A robot's wrist is supported in one fork tine by a thin ball bearing, which needs a retainer on its outer side. Datum: the tine's outer face, on the bearing's axis; mm.

Requirements:
- Bearing: 80 × 100 × 10, sealed on both sides, in a plain bore of 100, its outer face 0.4 below the datum
- The outer ring must stay free to find its place along the axis, but must not walk out
- Inside it, a shaft flange 85 across turns with the wrist and stands 2 above the datum
- The tine has six M5 threads on a 113 circle
- Room: a recess 162 across; a belt pulley runs from 27 above the datum
- No steady axial load
- Dry, with belt dust
- Yearly need: 300

With no steady load to carry, a flat ring is enough. It is laser-cut from 4 mm S235 and zinc plated, with no machining afterwards.

The bore of 95 is the size that matters. It overlaps the bearing's outer ring by 2.5 mm all round, and clears the turning flange by 5 mm. Since the ring ends 0.4 below the tine's face, the flat cap leaves it that much float without any step or shim.

The outside is 126, which leaves 3.75 mm of metal beyond the six 5.5 holes and stays well inside the 162 recess. The cap and its M5 heads stand about 9 mm above the tine, far below the pulley.

CAD program (FreeCAD, mm):

```python
"""Fork cap."""

import math
import FreeCAD as App
import Part
from FreeCAD import Vector

CLEAR = {3: 3.4, 4: 4.5, 5: 5.5, 6: 6.6, 8: 9, 10: 11, 12: 13.5, 16: 17.5, 20: 22}


def polar(radius, degrees):
    return radius * math.cos(math.radians(degrees)), radius * math.sin(math.radians(degrees))


def circle_of(pcd, count, first=0.0):
    return [polar(pcd / 2, first + 360 * k / count) for k in range(count)]


FORK_CAP, FORK_CAP_SPOTS, FORK_CAP_SCREW = (126, 95, 4), circle_of(113, 6), 5


def round_holes(spots, d, depth):
    """Cylinders that cut holes up from z = 0."""
    return [Part.makeCylinder(d / 2, depth, Vector(x, y, 0)) for x, y in spots]


outside, inside, thickness = FORK_CAP
cap = Part.makeCylinder(outside / 2, thickness)
cap = cap.cut(Part.makeCylinder(inside / 2, thickness))
cap = cap.cut(round_holes(FORK_CAP_SPOTS, CLEAR[FORK_CAP_SCREW], thickness))

result = cap
Part.show(result)
```
